This disposable piece carries up to 200 µl of liquid on the end of a hand-held pipette. Heights run down from its top face.

- Pipette cone: stiff, 4.75 mm across its end, widening 0.07 mm per mm; it seats with its end 7 mm down, sealed, at a push of 50 N or less.
- Ejector sleeve, 6 to 7.5 mm across, presses on the top face.
- Rack: 9 mm pitch, plate at most 10 mm down. Holes are 5.8 mm, or 6.7 mm in some racks. It must carry 60 N and lift out freely at a friction of 0.3.
- At least 5 mm of air between liquid and cone.
- Must enter a 5 mm opening by 30 mm; end at most 1 mm across; total length at most 55 mm.
- Water, ethanol, dilute bleach; steam at 121 °C.
- Yellow, see-through; 100 million a year.

Steam, bleach and a seal that must stretch point to medical polypropylene. At this volume it is injection moulded in an unsplit cavity, so the outside narrows toward the point below the rim.

Two rings in the bore, 0.025 mm high, meet the cone with 0.04 mm of press on diameter. They sit 4.3 and 5.2 mm down, where the wall is 0.9 mm. A plain taper stretched as far would need about 67 N.

The 8.4 mm rim leaves 0.6 mm to its neighbour, and its flat, 5.8 to 7.8 mm across, takes the whole sleeve. An 18° foot rests in the 5.8 mm hole; tan 18° = 0.32, so it doesn't lock at a friction of 0.3. Six ribs end square at 8 mm across and stop on the wider holes.

The outside is 4.6 mm across at 30 mm from its 0.9 mm end. The barrel's gentler taper keeps the bore wide, so 200 µl stops 7.8 mm short of the cone.

CAD program (CadQuery, mm):

```python
"""Tip. Heights in the program run up from the point, at z = 0; the brief's top face is at z = LENGTH."""

from math import radians, tan
import cadquery as cq

LENGTH = 50
POINT_D = 0.9
KNEE_Z, KNEE_D, KNEE_R = 28.5, 4.5, 100  # the steep nose blends into the barrel
FLARE_H, FLARE_D, FLARE_R = 2.7, 5.6, 1.5
COLLAR_H, COLLAR_FOOT_D, COLLAR_TOP_D = 5.8, 6.6, 7
RIM_D, RIM_H, RIM_R = 8.4, 0.9, 0.3
GATE_FLAT = 0.1  # keeps the gate's mark inside the rim's circle
SHOULDER_Z = LENGTH - COLLAR_H
FLARE_Z = SHOULDER_Z - FLARE_H
RIM_Z = LENGTH - RIM_H
FOOT_ANGLE, FOOT_D, FOOT_R = 18, 6.1, 3  # too steep to lock in the hole at a friction of 0.3, yet within 0.1 of a plain flare
FOOT_Z = FLARE_Z + (FOOT_D - FLARE_D) / 2 / tan(radians(FOOT_ANGLE))
RIBS = 6
RIB_FOOT_D, RIB_TOP_D = 8, 8.2
RIB_FOOT_W, RIB_TOP_W, RIB_FLANK_ANGLE = 0.6, 0.7, 10
SOCKET_D, SOCKET_TAPER, SOCKET_DEPTH = 5.2, 0.07, 10
LEAD_IN_D, LEAD_IN_H = 5.8, 0.5
RING_DEPTHS, RING_W = (4.3, 5.2), 0.5  # two sealing rings, from the rim's top; they also keep the moulding on the core pin
RING_H = 0.025  # the wall behind them just clears the seated cone, and steadies the tip on it
KNEE_WALL = 0.4
ORIFICE_D = 0.5


def socket(depth, relief=RING_H):
    """Radius and height of the socket's wall at a depth below the rim's top; with no relief, of a ring's crest."""
    return (SOCKET_D - SOCKET_TAPER * depth) / 2 + relief, LENGTH - depth


def rib():
    """One rib on the +Y side, drafted on crest and flanks, running up into the rim."""
    root = FLARE_D / 2
    sections = []
    for z, d, crest_w in ((SHOULDER_Z, RIB_FOOT_D, RIB_FOOT_W), (RIM_Z + RIM_R, RIB_TOP_D, RIB_TOP_W)):
        root_w = crest_w + 2 * (d / 2 - root) * tan(radians(RIB_FLANK_ANGLE))
        corners = [(-root_w / 2, root, z), (root_w / 2, root, z), (crest_w / 2, d / 2, z), (-crest_w / 2, d / 2, z)]
        sections.append(cq.Wire.makePolygon([cq.Vector(*p) for p in corners], close=True))
    return cq.Workplane(obj=cq.Solid.makeLoft(sections, True))


def bore():
    """The passage from the orifice to the mouth: nose, barrel, socket, sealing rings and lead-in."""
    profile = (
        cq.Workplane("XZ")
        .moveTo(0, 0)
        .lineTo(ORIFICE_D / 2, 0)
        .lineTo(KNEE_D / 2 - KNEE_WALL, KNEE_Z)
        .lineTo(*socket(SOCKET_DEPTH))
    )
    for at in reversed(RING_DEPTHS):
        profile = (
            profile
            .lineTo(*socket(at + RING_W / 2))
            .threePointArc(socket(at, relief=0), socket(at - RING_W / 2))
        )
    return (
        profile
        .lineTo(*socket(LEAD_IN_H))
        .lineTo(LEAD_IN_D / 2, LENGTH)
        .lineTo(0, LENGTH)
        .close()
        .revolve(360, (0, 0, 0), (0, 1, 0))
    )


# Nose, barrel, flare, collar and rim
profile = (
    cq.Sketch()
    .polygon([
        (0, 0), (POINT_D / 2, 0), (KNEE_D / 2, KNEE_Z), (FLARE_D / 2, FLARE_Z), (FOOT_D / 2, FOOT_Z), (COLLAR_FOOT_D / 2, SHOULDER_Z),
        (COLLAR_TOP_D / 2, RIM_Z), (RIM_D / 2, RIM_Z), (RIM_D / 2, LENGTH), (0, LENGTH), (0, 0),
    ])
    .vertices(">X")
    .fillet(RIM_R)
    .reset()
)
for d, z, radius in ((KNEE_D, KNEE_Z, KNEE_R), (FLARE_D, FLARE_Z, FLARE_R), (FOOT_D, FOOT_Z, FOOT_R)):
    profile = profile.vertices(cq.selectors.NearestToPointSelector((d / 2, z, 0))).fillet(radius).reset()
tip = cq.Workplane("XZ").placeSketch(profile).revolve(360, (0, 0, 0), (0, 1, 0))

for i in range(RIBS):
    tip = tip.union(rib().rotate((0, 0, 0), (0, 0, 1), i * 360 / RIBS))

# the gate's flat, on the +Y side
tip = tip.cut(
    cq.Workplane("XY", origin=(0, RIM_D / 2 - GATE_FLAT, LENGTH))
    .box(RIM_D, RIM_D, RIM_D, centered=(True, False, True))
)

result = tip.cut(bore())
```
